Two loudspeakers talk to guests through perforated fields in a robot's conical body. Each needs a holder on the deck inside.

Datum: the deck's top face, midway between two M4 nuts that are 44 mm apart.

- The speaker has a 66 mm square frame with M3 holes on a 53 mm square, a 60 mm basket and a depth of 33 mm. It weighs 138 g.
- The plane its frame rests on is centred 101 mm above the datum and 29 mm inboard. It faces outward and 21° upward, parallel to the body's wall.
- At deck level the wall stands 20 mm outboard of the nuts. It is lowered on later, so screws are driven from above.
- The robot rolls over door strips; allow 10 g.
- 400 a year.

One strip of 2 mm steel with two bends reaches from the deck to the speaker: a foot, an upright, and a head tilted back by 21° to match the wall. It is laser-cut, bent and powder-coated.

At 10 g the speaker pulls with 13.5 N about 101 mm above the deck, and the strip's own 120 g above the foot pull with 12 N at 56 mm. Over the strip's 76 mm width that is 2.0 N m / 51 mm³ = 40 MPa, so it needs no ribs.

The foot points outward and the head leans inward. The two foot screws therefore stand 12 mm clear of the upright, open to a key from above even with the speaker in place. The foot ends 8 mm beyond them, short of the wall.

A 61 mm hole lets the 60 mm basket through from the front. Four holes on the 53 mm square take pressed-in M3 nuts, so nobody has to hold a nut behind the magnet. Free corners have a 5 mm radius.

The model, in CadQuery:

```python
"""Speaker bracket, in the robot's axes: the origin is on the floor at its middle, and outward is -y. The brief's datum lies at (0, -195, 231)."""

import math
import cadquery as cq

WAIST_R, WAIST_Z, WAIST_SLOPE = 222, 232, (0.43, 0.31)  # the cone narrows faster at the sides than at front and rear
GRILLE_ANGLES = (52, -52)
GRILLE_Z = 338
SHEET, THIN = 3, 2
MID_DECK_Z = 228
MID_DECK_TOP = MID_DECK_Z + SHEET
SPEAKER_CUT, SPEAKER_PITCH, SPEAKER_BACK = 61, 53, 16  # 66 mm loudspeaker
SPEAKER_LEG_R, SPEAKER_FOOT_R, SPEAKER_FOOT_X, SPEAKER_BRACKET_W = 183, 195, 22, 76
CLEARANCE = {3: 3.4, 4: 4.5, 5: 5.5, 6: 6.6, 8: 9}
CLINCH = {3: (4.2, 6.3, 1.5), 4: (5.4, 7.9, 2), 6: (8.7, 11, 4)}  # shank, body, height


def sin(degrees):
    return math.sin(math.radians(degrees))


def cos(degrees):
    return math.cos(math.radians(degrees))


def tan(degrees):
    return math.tan(math.radians(degrees))


def facing(angle, radius, z, lean=0):
    """A plane on the body's outside that looks outward, and upward by lean."""
    return cq.Plane(
        origin=(radius * sin(angle), -radius * cos(angle), z),
        xDir=(cos(angle), sin(angle), 0),
        normal=(sin(angle) * cos(lean), -cos(angle) * cos(lean), sin(lean)),
    )


def on_waist(angle, z):
    """The plane that touches the waist's cone there."""
    a, b = (WAIST_R - slope * (z - WAIST_Z) for slope in WAIST_SLOPE)
    radius = 1 / math.hypot(sin(angle) / a, cos(angle) / b)
    x, y = radius * sin(angle), -radius * cos(angle)
    normal = cq.Vector(x / a**2, y / b**2, WAIST_SLOPE[0] * x**2 / a**3 + WAIST_SLOPE[1] * y**2 / b**3)
    return cq.Plane(origin=(x, y, z), xDir=cq.Vector(0, 0, 1).cross(normal), normal=normal)


SIDES = (1, -1)
GRILLE = on_waist(GRILLE_ANGLES[0], GRILLE_Z)
SPEAKER_LEAN = math.degrees(math.asin(GRILLE.zDir.z))
SPEAKER_FRONT = facing(0, math.hypot(GRILLE.origin.x, GRILLE.origin.y), GRILLE_Z, SPEAKER_LEAN)
SPEAKER = cq.Plane(
    origin=SPEAKER_FRONT.toWorldCoords((0, 0, -SPEAKER_BACK)),
    xDir=SPEAKER_FRONT.xDir,
    normal=SPEAKER_FRONT.zDir,
)

# the sheet's middle line: foot at height z, leg at y, bent again at the knee
half = THIN / 2
middle, y, z = SPEAKER.toWorldCoords((0, 0, -half)), half - SPEAKER_LEG_R, MID_DECK_TOP + half
knee = middle.z - (middle.y - y) / tan(SPEAKER_LEAN)
mitre = half * tan(SPEAKER_LEAN / 2)
toe = -SPEAKER_FOOT_R - 8
top = SPEAKER_BRACKET_W / 2 - 2
end_front, end_back = (SPEAKER.toWorldCoords((0, top, depth)) for depth in (0, -THIN))

heel_outside, heel_inside = (y + half, z - half), (y - half, z + half)
knee_outside, knee_inside = (y - half, knee + mitre), (y + half, knee - mitre)

bracket = (
    cq.Workplane("YZ")
    .polyline([
        (toe, z - half),
        heel_outside,
        knee_inside,
        (end_back.y, end_back.z),
        (end_front.y, end_front.z),
        knee_outside,
        heel_inside,
        (toe, z + half),
    ])
    .close()
    .extrude(SPEAKER_BRACKET_W / 2, both=True)
)

# bent at an inside radius of one thickness
for corner, radius in (
    (heel_inside, THIN),
    (heel_outside, 2 * THIN),
    (knee_inside, THIN),
    (knee_outside, 2 * THIN),
):
    bracket = bracket.edges("|X").edges(cq.selectors.NearestToPointSelector((0, *corner))).fillet(radius)

# corners of the foot and of the top
bracket = bracket.faces("<Y or >Z").edges("not |X").fillet(5)

speaker_holes = (
    cq.Workplane(SPEAKER)
    .circle(SPEAKER_CUT / 2)
    .rarray(SPEAKER_PITCH, SPEAKER_PITCH, 2, 2)
    .circle(CLINCH[3][0] / 2)
    .extrude(2 * THIN, both=True)
)
foot_holes = (
    cq.Workplane("XY", origin=(0, 0, z))
    .pushPoints([(side * SPEAKER_FOOT_X, -SPEAKER_FOOT_R) for side in SIDES])
    .circle(CLEARANCE[4] / 2)
    .extrude(THIN, both=True)
)

result = bracket.cut(speaker_holes).cut(foot_holes)
```
